A spinning-disc sprayer on a drone is driven by a small motor giving 0.1 N m at 14,000 rpm in air of 45 °C, and this is its housing. From the lower face, on one axis, it holds a 5 × 12 × 4 mm lip seal at z = 0 to 4, a 685 bearing (5 × 11 × 5 mm) at z = 5 to 10 and a stator of 28 mm outside diameter at z = 10.5 to 25.5, whose coil ends reach 2.2 mm below it. A cap with a 28 mm spigot closes the top at z = 28, and a liquid ring lies against the bottom; both are 39 mm across and held by four M3 screws on a 16.5 mm radius. Pesticide runs down the outside. Make 800 a year.

The motor gives 0.1 N m × 1,466 rad/s = 147 W, and its losses must leave through this wall. That calls for aluminium in contact with the stator, and the common axis of seal, bearing and stator calls for turning.

The bearing's seat is 0.01 mm under size for a press fit. A 9 mm hole joins it to the seal's seat, so a tube can back the bearing's inner ring while the spindle is pressed in.

The coil ends would hit the floor round the bearing, so a ring groove 6 mm wide is milled there, down to 3 mm below the stator.

Five saw cuts, 2 mm wide and 3.5 mm deep, cross each of four sides between the screws. They add about 2,100 mm² to the 3,400 mm² of plain cylinder and leave 2 mm of wall round the stator. The M3 threads are 7.5 mm deep from each end.

The model, in build123d:

```python
"""Atomiser body. The motor's finned housing, with the lower bearing and the lip seal. Its lower face, z = 0 in the brief, lies at z = -173 here."""

import math
from build123d import *

def sin(angle):
    return math.sin(math.radians(angle))


def cos(angle):
    return math.cos(math.radians(angle))


def tan(angle):
    return math.tan(math.radians(angle))


PITCH = {3: 0.5, 4: 0.7, 5: 0.8, 6: 1}
BIG_BEARING, SMALL_BEARING = (12, 17.1, 28, 8), (5, 6.9, 11, 5)  # 6001-2RS and 685-2RS, both with C3 clearance: bore, inner ring, outside, width
BEARING_PRESS = 0.01
BASE_SEAT_R, SEAT_R = ((bearing[2] - BEARING_PRESS) / 2 for bearing in (BIG_BEARING, SMALL_BEARING))
SHAFT_WAY = 9
BODY_D, BODY_BORE, BODY_Z, BODY_THREAD = 39, 28, (-173, -145), 7.5
BODY_SCREW_R, BODY_GROOVES, BODY_GROOVE_W, BODY_GROOVE_DEPTH = 16.5, (-150, -154, -158, -162, -166), 2, 3.5
BODY_SCREWS = [(BODY_SCREW_R * cos(a), BODY_SCREW_R * sin(a)) for a in (45, 135, 225, 315)]
SPIN_BEARING_Z = (-168, -147)
SPIN_STATOR_Z = (-162.5, -147.5)
SPIN_SEAL = (5, 12, 4)
COIL_GROOVE_D, COIL_GROOVE_W, COIL_GROOVE_Z = BODY_BORE - 2, 6, (SPIN_STATOR_Z[0] - 3, SPIN_STATOR_Z[1] + 3)
LOW = (Align.CENTER, Align.CENTER, Align.MIN)


def outline(corners, on=Plane.XY):
    """A face through corners (x, y), or (x, y, radius) where one is rounded."""
    if sum(a[0] * b[1] - a[1] * b[0] for a, b in zip(corners, corners[1:] + corners[:1])) < 0:
        corners = corners[::-1]
    points, ends = [Vector(c[0], c[1]) for c in corners], []
    for k, corner in enumerate(corners):
        here = points[k]
        back, ahead = (points[k - 1] - here).normalized(), (points[(k + 1) % len(points)] - here).normalized()
        radius, half = corner[2] if len(corner) > 2 else 0, back.get_angle(ahead) / 2
        reach = radius / tan(half)
        ends.append((here + back * reach, here + (back + ahead).normalized() * (radius / sin(half) - radius) if radius else None, here + ahead * reach))
    edges = []
    for (start, middle, end), (following, _, _) in zip(ends, ends[1:] + ends[:1]):
        if middle is not None:
            edges.append(Edge.make_three_point_arc(start, middle, end))
        if (following - end).length > 1e-6:
            edges.append(Edge.make_line(end, following))
    return on * Face(Wire(edges))


def disc(x, y, d, on=Plane.XY):
    return on * (Pos(x, y) * Face(Wire.make_circle(d / 2)))


def level(z):
    return Plane.XY.offset(z)


def turned(profile, at=Location(), mode=Mode.ADD):
    """Revolves (radius, height) corners about the z axis of a place."""
    revolve(at * outline(profile, Plane.XZ), Axis(at.position, Plane(at).z_dir), mode=mode)


def peg(at, way, d, length, mode=Mode.ADD):
    with Locations(Plane(at, z_dir=way)):
        Cylinder(d / 2, length, align=LOW, mode=mode)


def hole(at, way, d, depth):
    peg(at, way, d, depth, Mode.SUBTRACT)


def tapped(at, way, d, depth):
    """A blind thread, with its core hole three pitches deeper."""
    hole(at, way, d, depth)
    hole(at, way, d - PITCH[d], depth + 3 * PITCH[d])


UP, DOWN = (0, 0, 1), (0, 0, -1)


def coil_groove(z):
    return disc(0, 0, COIL_GROOVE_D, level(z)) - disc(0, 0, COIL_GROOVE_D - 2 * COIL_GROOVE_W, level(z))


ATOMISER_BODY = [(BODY_BORE / 2 + 0.3, BODY_Z[1]), (BODY_D / 2, BODY_Z[1]), (BODY_D / 2, BODY_Z[0]), (SPIN_SEAL[1] / 2 + 0.3, BODY_Z[0]), (SPIN_SEAL[1] / 2, BODY_Z[0] + 0.3),
                 (SPIN_SEAL[1] / 2, BODY_Z[0] + SPIN_SEAL[2]), (SHAFT_WAY / 2, BODY_Z[0] + SPIN_SEAL[2]), (SHAFT_WAY / 2, SPIN_BEARING_Z[0]), (SEAT_R, SPIN_BEARING_Z[0]),
                 (SEAT_R, SPIN_BEARING_Z[0] + SMALL_BEARING[3] - 0.3), (SEAT_R + 0.3, SPIN_BEARING_Z[0] + SMALL_BEARING[3]), (COIL_GROOVE_D / 2, SPIN_BEARING_Z[0] + SMALL_BEARING[3]),
                 (COIL_GROOVE_D / 2, SPIN_STATOR_Z[0]), (BODY_BORE / 2, SPIN_STATOR_Z[0]), (BODY_BORE / 2, BODY_Z[1] - 0.3)]

with BuildPart() as body:
    turned(ATOMISER_BODY)
    extrude(coil_groove(COIL_GROOVE_Z[0]), SPIN_STATOR_Z[0] - COIL_GROOVE_Z[0], mode=Mode.SUBTRACT)
    for z in BODY_GROOVES:
        with Locations((0, 0, z)), PolarLocations(BODY_D / 2, 4):
            Box(2 * BODY_GROOVE_DEPTH, 30, BODY_GROOVE_W, mode=Mode.SUBTRACT)
    for x, y in BODY_SCREWS:
        tapped((x, y, BODY_Z[1]), DOWN, 3, BODY_THREAD)
        tapped((x, y, BODY_Z[0]), UP, 3, BODY_THREAD)

result = body.part
```
